Each end of a sand-filled 24 kV fuse needs a terminal that clips into a spring contact and closes the fuse's ceramic tube; that makes 60,000 a year. Take the shoulder's outer face as datum. Outwards, the clip needs a barrel 45 mm across and 33 mm long. Inside it, four copper tabs are welded on between 15 and 22 mm, and a cup-shaped lid, 42.9 mm across with a 4 mm corner radius, has its outer face at 32.3 mm. The lid must stay in under arc pressure.

Inwards, the tube's end butts on the shoulder. Its seat is 49.7 mm across as far as 13.7 mm, then falls at 45° to 48 mm. A silicone ring, 48.8 mm across, lies from 15.3 to 17 mm and must be squeezed to 48 mm. The terminal carries 40 A outdoors and is fitted for good.

Copper 1 mm thick, silver-plated for the clip, carries the current with ease: π × 44 × 1 = 138 mm², or 0.3 A/mm². At 60,000 a year a deep-drawn stepped cup, trimmed at both ends, wastes far less copper than turning from bar.

The barrel's bore is 43 mm, which lets the lid in with 0.05 mm all round for sealant. The collar is 52 mm outside and 17 mm long. Its 50 mm bore leaves 0.15 mm round the tube's seat for adhesive.

Both ends are left straight until the cap is on, so the drawing tools see no undercut. Then the collar's rim is rolled in by 1 mm, to 48 mm inside, where it catches the tube's flank and squeezes the ring. The barrel's end is rolled through 70° at a 5 mm outside radius, so its inside follows the lid's 4 mm corner. This nose is part of the 33 mm; about 27 mm of the barrel stays parallel.

CAD program (OpenSCAD, mm):

```openscad
// Cap. Contact cap with both ends rolled; its shoulder is at z = 0.

$fn = 192;

CONTACT_D = 45;
CONTACT_L = 33;
CAP_T = 1;
COLLAR_D = 52;
COLLAR_L = 17;
COLLAR_R = 2;
// the collar's rim, rolled down the flank of the tube's groove
RIM_L = 3;
RIM_IN = 1;
// the barrel's end, rolled over the lid
NOSE_R = 5;
NOSE_ANGLE = 70;
NOSE_LAND = 0.1;
NOSE_L = NOSE_R * sin(NOSE_ANGLE);
CAP_SHOULDER = [[CONTACT_D / 2, 0, CAP_T], [COLLAR_D / 2, 0, COLLAR_R]];
ARC_STEPS = 12;

// Unit vector from a to b, in the profile's plane.
function heading(a, b) =
    let (d = [b[0] - a[0], b[1] - a[1]]) d / norm(d);

// Point p moved by t to the right of the heading u.
function beside(p, u, t) = [p[0] + t * u[1], p[1] - t * u[0]];

// Arc of radius p[2] in the corner a-p-b, moved by t to the right of the path.
function bend(a, p, b, t) =
    let (
        u = heading(a, p),
        v = heading(p, b),
        side = sign(u[0] * v[1] - u[1] * v[0]),
        angle = acos(u * v),
        start = [p[0], p[1]] - u * p[2] * tan(angle / 2),
        centre = beside(start, u, -side * p[2]),
        from = atan2(u[1], u[0]) - side * 90,
        radius = p[2] + side * t
    )
    [for (i = [0 : ARC_STEPS])
        let (w = from + side * angle * i / ARC_STEPS)
        centre + radius * [cos(w), sin(w)]];

// The wall's rounded line, moved by t to its right.
function face(wall, t = 0) =
    let (n = len(wall) - 1)
    concat(
        [beside(wall[0], heading(wall[0], wall[1]), t)],
        [for (i = [1 : n - 1]) each bend(wall[i - 1], wall[i], wall[i + 1], t)],
        [beside(wall[n], heading(wall[n - 1], wall[n]), t)]
    );

// A round shell of even thickness inside the given outer face.
module drawn(wall, thickness) {
    outer = face(wall);
    inner = face(wall, thickness);
    rotate_extrude()
        polygon(concat(outer, [for (i = [len(inner) - 1 : -1 : 0]) inner[i]]));
}

r = CONTACT_D / 2;
leg = NOSE_R * sin(NOSE_ANGLE) / (1 + cos(NOSE_ANGLE));
corner = CONTACT_L - NOSE_L + leg;
lip = [r - (leg + NOSE_LAND) * sin(NOSE_ANGLE),
       corner + (leg + NOSE_LAND) * cos(NOSE_ANGLE)];
rim = [[COLLAR_D / 2, RIM_L - COLLAR_L, 1.5 * CAP_T],
       [COLLAR_D / 2 - RIM_IN, RIM_L - RIM_IN - COLLAR_L, CAP_T / 2],
       [COLLAR_D / 2 - RIM_IN, -COLLAR_L]];

drawn(concat([lip, [r, corner, NOSE_R]], CAP_SHOULDER, rim), CAP_T);
```
